Inside each rubber track of a stair climber, several blocks hold two side plates apart and back up the strip that the track slides on.

- The plates are 54 mm apart. Each has two 5.5 mm holes per block, 17 mm to either side of the track's centreline.
- The sliding strip is 24.5 mm thick. Its running face must be 49.5 mm from the centreline, on the stair side. One M5 screw in the middle of the block's width holds it.
- On the other side the track's guide rib passes 44 mm from the centreline.
- A stair edge can press on the strip right over one block, with 1.03 kN square to the track.
- Dust and some water get in.
- 360 blocks a year, so each operation counts.

The strip fixes one face: 49.5 - 24.5 = 25 mm from the centreline. Making the block symmetrical gives 50 mm, a stock width of flat bar, and leaves 19 mm to the guide rib. The block is then just a 54 mm length sawn from 50 × 12 bar in 6061-T6, with no milling.

The thickness comes from the threads. M5 holes in the sawn ends leave 3.5 mm of metal above and below. There are two in each end, 34 mm apart, so the block can't turn between the plates. The stair edge's 1.03 kN is shared by four screws, 260 N each.

One more M5 hole, 12 mm deep, in the middle of the stair-side edge takes the strip's screw. It passes between the ends of the side holes without meeting them. All five holes are drilled and tapped in a jig, and black anodising protects the block from the wet.

The part in build123d (millimetres):

```python
"""Track spacer."""

from build123d import *

SIDES = (-1, 1)
AHEAD = (0, 1, 0)
STANDING = (Align.CENTER, Align.CENTER, Align.MIN)
PITCH = {3: 0.5, 4: 0.7, 5: 0.8, 6: 1, 8: 1.25}
TAP_DRILL = {3: 2.5, 4: 3.3, 5: 4.2, 6: 5, 8: 6.8}
TRACK_W = 50
TRACK_ROOM = TRACK_W + 4
SPACER_W = 50
SPACER_T = 12
SPACER_SCREW_US = (-17, 17)


def drilled(at, along, d, depth, **finish):
    return {"at": at, "along": along, "d": d, "depth": depth, **finish}


def tapped(at, along, size, length):
    return drilled(at, along, TAP_DRILL[size], length + 3 * PITCH[size], tap=size, tap_depth=length)


def cut_holes(holes):
    """Cuts drilled, reamed, tapped and countersunk holes into the piece that is being built."""
    for hole in holes:
        mouth, r = Plane(hole["at"], z_dir=hole["along"]), hole.get("ream", hole["d"]) / 2
        with Locations(mouth):
            Cylinder(r, hole["depth"], align=STANDING, mode=Mode.SUBTRACT)
            if "tap" in hole:
                Cylinder(hole["tap"] / 2, hole["tap_depth"], align=STANDING, mode=Mode.SUBTRACT)
            if "countersink" in hole:
                Cone(hole["countersink"] / 2, 0, hole["countersink"] / 2, align=STANDING, mode=Mode.SUBTRACT)
        with Locations(mouth.offset(hole["depth"])):
            Cone(r, 0, 0.6 * r, align=STANDING, mode=Mode.SUBTRACT)


TRACK_SPACER_HOLES = [tapped((s * TRACK_ROOM / 2, u, 0), (-s, 0, 0), 5, 14) for s in SIDES for u in SPACER_SCREW_US] + [tapped((0, -SPACER_W / 2, 0), AHEAD, 5, 12)]
holes = TRACK_SPACER_HOLES

with BuildPart() as block:
    Box(TRACK_ROOM, SPACER_W, SPACER_T)
    cut_holes(holes)

result = block.part
```
